Up to five cables, none thicker than 6 mm, climb each rear corner of the robot's tower. Between floors they need an eye that holds them off the metal and gives the fitter somewhere to tie them.

Datum is the harness's vertical axis. The rear face of a 25 mm square steel column, with 3 mm corners, lies 23.5 mm in front of it; the column's middle is 4.5 mm outboard. The side skin's inner face is 17 mm outboard of the axis. A standard rubber grommet for a 28 mm hole in 6 mm plate lines the eye.

While pulling cables through, a fitter may load the eye's far edge with 100 N, up or down. It is dry there. The yearly need is 600, for both corners.

The grommet asks for 6 mm plate with a 28 mm hole, and the skin leaves 17 mm from the hole's centre. The rim is 3 mm wide. A fully round one would just reach the skin and leave no gap for the weld's scatter: an eye that sits 0.5 mm too far outboard would push the skin out by as much. So both sides of the ring are cut flat 16 mm from the hole's centre, which gives 1 mm of gap, leaves 2 mm of rim there and keeps the outline symmetrical.

A neck 19 mm wide runs straight from the ring to the column. Because the column is offset, 14.5 mm of the neck lies on its flat face, and the weld goes there. The outline is symmetrical, so one piece serves both corners.

It is laser-cut from mild steel, tumbled to take off the edges, welded on and coated with the frame. Under 100 N at the far edge the worst section is across the ring's flats, 18.5 mm from the load, where both rims together are 4.2 mm wide: 1,850/(4.2 × 6²/6) = 73 MPa, well below mild steel's yield of 235 MPa.

The model, in OpenSCAD:

```openscad
// Cable guide. An eye on a rear upright; the harness is tied above it.

$fn = 96;

HEAVY = 6;
SIDES = [1, -1];  // left, right
CABLE_WAYS = [for (s = SIDES) [s * 192, 154]];  // power rises on the left, signals on the right
WAY_D = 28;
TUBE = 25;
TUBE_R = 3;
FRAME_REAR = 118;
WAY_RIM = 3;
WAY_FLATS = 32;  // across the ring's sides, which stay 1 mm clear of the skin

module guide() {
    stem_w = TUBE - 2 * TUBE_R;
    stem_l = CABLE_WAYS[0][1] - FRAME_REAR - TUBE / 2;

    linear_extrude(HEAVY)
        difference() {
            union() {
                intersection() {
                    circle(WAY_D / 2 + WAY_RIM);
                    square([WAY_FLATS, 2 * WAY_D], center = true);
                }
                translate([-stem_w / 2, -stem_l])
                    square([stem_w, stem_l]);
            }
            circle(WAY_D / 2);
        }
}

guide();
```
